Each arm of a two-armed vacuum robot swings on parallel links, and this one guides without driving; 300 are needed a year, for 10⁻⁶ Pa and up to 80 °C. Two 420 steel bearing liners, 20 mm long and 36.06 mm outside, with a flange 39 mm wide and 1.5 mm thick at one end, sit 208 mm apart and flush with its faces: the first stands on a shaft and carries the link, the second carries the elbow, whose box starts 1 mm above the link. The driving partner has round ends of 22 mm radius and comes within 32.7 mm, centre line to centre line, at the end stop; 1.5 kg held up to 502 mm to the side of the pair twists it with 7.4 N m.

Twist matters more than strength, because it lowers the hand. The bar is therefore solid, 31 x 20 mm, milled from 6061 plate and left bare for the vacuum. Even if this link took the whole load, it would twist by only 7400 x 208 / (26,000 x 49,000) = 0.0012 rad.

The bar lies off centre: 9 mm toward the partner and 22 mm away from it. At the end stop it passes the partner's round end by 32.7 - 22 - 9 = 1.7 mm. A centred bar would strike it.

The liners are shrunk into 36 mm bores with 4 mm of wall. The stress there is at most 0.06 / 36 x 70,000 = 117 MPa, and about half the shrink is left at 80 °C. At the shaft, the flange's recess is in the underside, so the link rests on the flange. At the elbow it is on top, so the flange rests on the link.

CAD program (CadQuery, mm):

```python
"""Inner follower link."""

import math

import cadquery as cq

EASE = 0.3
LINK_L, LINK_T, BOSS_D, LINK_FLANK, LINK_BLEND = 208, 20, 44, 9, 8
LINER_D = 36
LINER_RECESS = 39.5
LIP = 1.5


def link_blank():
    """The bar is solid, as the hand's load twists it. It lies off centre, away from its partner, so that the two pass at full reach."""
    r = BOSS_D / 2
    reach = math.sqrt(r**2 - LINK_FLANK**2)
    return (
        cq.Workplane("XY")
        .moveTo(0, r)
        .lineTo(LINK_L, r)
        .threePointArc((LINK_L + r, 0), (LINK_L - reach, -LINK_FLANK))
        .lineTo(reach, -LINK_FLANK)
        .threePointArc((-r, 0), (0, r))
        .close()
        .extrude(LINK_T)
        .edges("|Z")
        .edges("<Y")
        .fillet(LINK_BLEND)
    )


def liner_seat():
    """The cutter for an H6 bore, from its mouth at z = 0 downward; the liner's flange lies sunk in the mouth, and takes the weight."""
    return (
        cq.Workplane("XZ")
        .polyline([
            (0, 0),
            (LINER_RECESS / 2, 0),
            (LINER_RECESS / 2, -LIP),
            (LINER_D / 2 + EASE, -LIP),
            (LINER_D / 2, -LIP - EASE),
            (LINER_D / 2, -LINK_T),
            (0, -LINK_T),
        ])
        .close()
        .revolve(360, (0, 0), (0, 1))
    )


result = (
    link_blank()
    .cut(liner_seat().rotate((0, 0, 0), (1, 0, 0), 180))
    .cut(liner_seat().translate((LINK_L, 0, LINK_T)))
)
```
